Two hanging tubes form a swinging gate, but only one of them has a latch. Join them so that they move as one, and make the gate fall shut by weight: at least 0.25 N m about its axis when it hangs straight. Datum is that axis, midway between the tubes, with distances taken down and to the rear. The tubes are 28 mm across, at x = ±105. Each has two pilot holes for 4.2 mm tapping screws in its rear side, 126 and 150 mm down. The latch fills the space between the tubes at x = 84 to 90, down to 108 mm when it swings. Totes touch the front of the tubes; a full one leans on them with 29 N at rest and arrives with 1.4 J. Behind the tubes 100 mm are free, save for the latch's roller, which reaches 74 mm down, and the latch's arm that carries it, at x = 84 to 90 and down to 101 mm when it swings. One per rack, 100 racks a year, used indoors.

The closing torque needs mass behind the axis, so the tie itself is the weight. It is a strip of S235, 44 mm wide and 5 mm thick, bent to a hat that stands 61 mm out behind the tubes. It weighs about 0.6 kg, with its centre some 52 mm behind the axis: 0.58 × 9.81 × 0.052 = 0.30 N m. A flat strip of the same mass, centred 16.5 mm behind, would give only 0.1.

Four bends in laser-cut strip need no special tool. The flat ends reach to x = ±119 and take two screws each through 4.5 mm holes, 24 mm apart, so neither tube can turn on its own.

The upper edge is 116 mm down, 8 mm below the latch at its lowest. Thickness comes from the weight, not from the 29 N at rest. How the strip takes repeated arrivals of 1.4 J is still to be tested. Tumbling rounds the edges that hands may meet, and zinc protects them.

CAD program (build123d, mm):

```python
"""Gate tie. Makes one gate of the two hangers. It bellies out behind them, so that its weight shuts the gate with 0.3 N m.

The origin lies midway between the hangers, level with their rear sides: 138 mm below the gate's axis and 14 mm behind it. z points to the rear, and y down.
"""

from build123d import *

TUBE_D = 28
HANGER_X = 105
GATE_TIE_T = 5
GATE_TIE_WIDTH = 44
GATE_TIE_REACH = (80, 56)
GATE_TIE_SCREW = 12
CLEARANCE = {3: 3.4, 4: 4.5, 5: 5.5, 6: 6.6, 8: 9}  # ISO 273
BASE = (Align.CENTER, Align.CENTER, Align.MIN)
CENTRE = [(0, 0)]


def pair(x, y=0):
    return [(-x, y), (x, y)]


def boss(d, z0, z1, spots=CENTRE, on=Plane.XY, mode=Mode.ADD):
    """Cylinders on the piece being built, from z0 to z1 along the plane's normal."""
    with Locations(*[on.location * Pos(x, y, z0) for x, y in spots]):
        Cylinder(d / 2, z1 - z0, align=BASE, mode=mode)


def bore(d, z0, z1, spots=CENTRE, on=Plane.XY):
    boss(d, z0, z1, spots, on, Mode.SUBTRACT)


def bent_section(points, t, r, on):
    """The section of a bent sheet, t thick, that lies to the left of the points; r is the inside radius."""
    ways = [(Vector(b) - Vector(a)).normalized() for a, b in zip(points, points[1:])]
    lefts = [Vector(-w.Y, w.X) for w in ways]
    mitres = [lefts[0], *[(a + b) / (1 + a.dot(b)) for a, b in zip(lefts, lefts[1:])], lefts[-1]]
    far = [Vector(p) + m * t for p, m in zip(points, mitres)]
    turns_left = [a.cross(b).Z > 0 for a, b in zip(ways, ways[1:])]
    with BuildSketch(on) as outline:
        with BuildLine():
            FilletPolyline(*points, radius=[r + t if left else r for left in turns_left])
            FilletPolyline(*far, radius=[r if left else r + t for left in turns_left])
            Line(points[0], far[0])
            Line(points[-1], far[-1])
        make_face()
    return outline.sketch


(x, depth), end = GATE_TIE_REACH, HANGER_X + TUBE_D / 2
with BuildPart() as tie:
    extrude(bent_section([(-end, 0), (-x, 0), (-x, depth), (x, depth), (x, 0), (end, 0)], GATE_TIE_T, GATE_TIE_T, Plane.XZ), GATE_TIE_WIDTH / 2, both=True)
    bore(CLEARANCE[4], 0, GATE_TIE_T, pair(HANGER_X, -GATE_TIE_SCREW) + pair(HANGER_X, GATE_TIE_SCREW))

result = tie.part
```
